- Insulates the end of a stator tooth, and carries the coil across it. Both ends of all twelve teeth need one: 1.44 million a year.
- Datum: end face of the iron, x outward from the motor axis.
- Tooth: 6.4 mm wide from x = 22.3 to 32.5, with two 1.5 mm holes at x = 34.4, y = ±2.4. Dimples 1.2 mm across stand 0.25 mm up at x = 25 and 34.4.
- Coil: 0.8 mm wire, wound under tension, built up 2.3 mm at the inner end and 4.9 mm at the outer.
- Slot film, 0.2 mm, laps 1.8 mm past the iron.
- At one end of the motor, two 0.8 mm square pins at x = 33.7, y = ±1.8 take the wire ends. The circuit board they enter lies 7.7 mm above the iron.
- Limits: radius 21 mm inside, 36.5 mm outside, and 15° either side of the tooth.
- Winding at 120 °C.

The wire needs a rounded saddle between two walls. I mould it in flame-retardant PBT with 30% glass, which insulates at 120 °C and stays stiff under winding tension.

The saddle is as wide as the tooth and 2.5 mm high, so the 1.8 mm film lap ends below the wire's turn. Adding the coil's build gives 4.8 mm at the inner end and 7.4 mm at the outer. The walls are 5.1 and 7.7 mm high, about 0.3 mm above the coil, and the outer one just reaches the board. Both are 0.9 mm thick, with their corners cut off.

Behind the outer wall a boss 6.1 mm high has two square holes, 0.76 mm wide and 3 mm deep, that grip the pins. A notch over it leads the wire ends across.

Two 1.4 mm pegs locate the cap until the coil traps it, and shallow pockets clear the dimples. Caps without pins keep their empty holes, so one mould serves both ends.

CAD program (CadQuery, mm):

```python
"""Insulator. Caps one end of a tooth (z = 0), and carries the coil over it; those at the rear hold the pins"""

import cadquery as cq

TOOTH_W = 6.4
TOOTH_FROM = 22.3
YOKE_FROM = 32.5
DIMPLE_D, DIMPLE_H, DIMPLES = 1.2, 0.25, [(25, 0), (34.4, 0)]  # half-sheared; each locks into the pit of the next sheet
PEG_AT = (34.4, 2.4)
PEG_D = 1.4
PEG_L = 2
CROWN, CHEEK, INNER_CHEEK, OUTER_CHEEK = 2.5, 0.9, (5.5, 5.1), (8.4, 7.7)  # cheeks: half width, height over the stack
PIN_AT = (33.7, 1.8)
PIN_W = 0.8
PIN_IN = 3
PIN_BOSS = (35.4, 3.4, 6.1)
PEGS = [(PEG_AT[0], way * PEG_AT[1]) for way in (-1, 1)]


def cheek(x, size, corner, thick=CHEEK, draft=0.5):
    """A wall across the tooth's end from x outward, with its corners cut off."""
    wide, high = size
    return (
        cq.Workplane("XY")
        .center(x + thick / 2, 0)
        .rect(thick, 2 * wide)
        .extrude(high, taper=draft)
        .faces(">Z")
        .edges("|X")
        .chamfer(corner)
    )


INNER_CORNER, OUTER_CORNER = 1.5, 3

crown = (
    cq.Workplane("YZ", origin=(TOOTH_FROM - CHEEK / 2, 0, 0))
    .center(0, CROWN / 2)
    .rect(TOOTH_W, CROWN)
    .extrude(YOKE_FROM - TOOTH_FROM + CHEEK)
    .edges("|X and >Z")
    .fillet(0.5)
)

# the boss for the pins, and the notch that leads the wire's ends to them
boss_l = PIN_BOSS[0] - YOKE_FROM - CHEEK / 2
boss = (
    cq.Workplane("XY")
    .center(PIN_BOSS[0] - boss_l / 2, 0)
    .rect(boss_l, 2 * PIN_BOSS[1])
    .extrude(PIN_BOSS[2], taper=0.5)
)
notch = cq.Workplane("XY", origin=(YOKE_FROM, 0, PIN_BOSS[2])).box(
    4 * CHEEK, 2 * PIN_BOSS[1] - 0.4, OUTER_CHEEK[1], centered=(True, True, False)
)
pins = (
    cq.Workplane("XY", origin=(0, 0, PIN_BOSS[2]))
    .pushPoints([(PIN_AT[0], way * PIN_AT[1]) for way in (-1, 1)])
    .rect(PIN_W - 0.04, PIN_W - 0.04)
    .extrude(-PIN_IN)
)

# pegs into the stack, and room for the last sheet's dimples
pegs = (
    cq.Workplane("XY")
    .pushPoints(PEGS)
    .circle(PEG_D / 2)
    .extrude(-PEG_L)
    .faces("<Z")
    .edges()
    .chamfer(0.3)
)
dimples = cq.Workplane("XY").pushPoints(DIMPLES).circle(DIMPLE_D / 2 + 0.15).extrude(DIMPLE_H + 0.15)

result = (
    cheek(TOOTH_FROM - CHEEK, INNER_CHEEK, INNER_CORNER)
    .union(crown)
    .union(cheek(YOKE_FROM, OUTER_CHEEK, OUTER_CORNER))
    .union(boss)
    .cut(notch)
    .cut(pins)
    .union(pegs)
    .cut(dimples)
)
```
